Sliding gear that couples the motor of a valve drive to its gear train, and uncouples it for hand operation. Heights in mm from the underside of the driven wheel.
- Driven wheel: 51 teeth, module 0.7, no shift, 4 thick, axis 25.2 away. Its teeth are pointed underneath.
- Motor pinion: 17 teeth, no shift, from -5.5 to 5, axis 13.3 away. The idler must never leave it.
- The idler turns on a pressed-in bush, 8 outside and 4 long, on a 6 shaft that draws it down 5.
- A clip on the shaft holds its top at 4 when in mesh. A 9.8 wide spring pushes up from below with 6 to 11 N.
- On the way back, teeth that butt must find their gaps as soon as a gear turns.
- Each mesh carries up to 269 N when the motor stalls.
- Runs in grease. Yearly quantity 4,000.

Both centre distances lead to 21 teeth of module 0.7, 16.1 mm across the tips. The gear is 4 mm thick, as long as its bush. Drawn down, it lies from -5 to -1 mm: 1 mm clear of the driven wheel and still wholly within the motor pinion.

Only the top face has to find its way into mesh. There, a 45° groove 1 mm deep in every gap gives the teeth roofed ends, so the light spring can slide them past the wheel's pointed teeth. The underside stays flat for the spring.

With the driven wheel, 2 mm of full tooth remains between the two sets of points. If that alone carried the load, the roots would see about 269 / (2 × 0.7 × 0.33) = 582 MPa, and in both directions, since an idler's teeth are pushed on either flank. Hence case-hardened 16MnCr5.

The blank is turned, hobbed, pointed and hardened, and the 8 mm bore is then ground for the bush. About 2.5 mm of metal is left between bore and tooth roots.

CAD program (CadQuery, mm):

```python
"""Idler."""

from math import acos, cos, degrees, pi, radians, sin, tan
import cadquery as cq

IDLER = (0.7, 21, 0, 44.5, 48.5)
BACKLASH = 0.06
POINT = 1
BUSHES = {"idler": (6, 8, 4, 0, 0)}  # bore, outside, length, flange and its thickness


def polar(r, angle):
    return r * cos(radians(angle)), r * sin(radians(angle))


def slope(angle):
    return tan(radians(angle))


def tip_d(gear):
    return gear[0] * (gear[1] + 2 + 2 * gear[2])


def around(tool, n):
    """The tool, made on +x, in each of the n gaps."""
    return cq.Workplane("XY").polarArray(0, 180 / n, 360, n).eachpoint(lambda loc: tool.val().moved(loc))


def teeth(blank, gear):
    """Cuts 20 degree involute teeth into a blank that stands on z = 0; a tooth lies on +x."""
    m, n, shift, z0, z1 = gear
    base, root, tip = m * n / 2 * cos(radians(20)), tip_d(gear) / 2 - 2.25 * m, tip_d(gear) / 2
    involute = lambda r: tan(a := acos(min(base / r, 1))) - a
    half = lambda r: degrees((pi / 2 + 2 * shift * slope(20) - BACKLASH / m) / n + involute(m * n / 2) - involute(r))
    form = max(base, root + 0.4 * m)
    radii = (root + 0.2 * m, form, (form + tip) / 2, tip + 0.1)
    low, high = [[polar(r, side * (180 / n - half(r))) for r in radii] for side in (-1, 1)]
    gap = (
        cq.Workplane("XY")
        .moveTo(*low[0])
        .lineTo(*low[1])
        .threePointArc(low[2], low[3])
        .lineTo(tip + m, 0)
        .lineTo(*high[3])
        .threePointArc(high[2], high[1])
        .lineTo(*high[0])
        .threePointArc((root, 0), low[0])
        .close()
        .extrude(z1 - z0)
    )
    return blank.cut(around(gap, n))


def point_r(gear):
    """Where the groove that points the teeth ends in each gap."""
    return tip_d(gear) / 2 - 1.4 * gear[0]


z = IDLER[4] - IDLER[3]
blank = cq.Workplane("XY").circle(tip_d(IDLER) / 2).circle(BUSHES["idler"][1] / 2).extrude(z)
blank = teeth(blank, IDLER)

groove_end = (point_r(IDLER), 0, 0)
vee = (
    cq.Workplane("YZ", origin=groove_end)
    .polyline([(0, z - POINT), (POINT, z), (-POINT, z)])
    .close()
    .extrude(2 * IDLER[0])
)
cone = (
    cq.Workplane("XZ", origin=groove_end)
    .polyline([(0, z - POINT), (POINT, z), (0, z)])
    .close()
    .revolve(360, (0, 0), (0, 1))
)
vee = vee.union(cone)

result = blank.cut(around(vee, IDLER[1]))
```
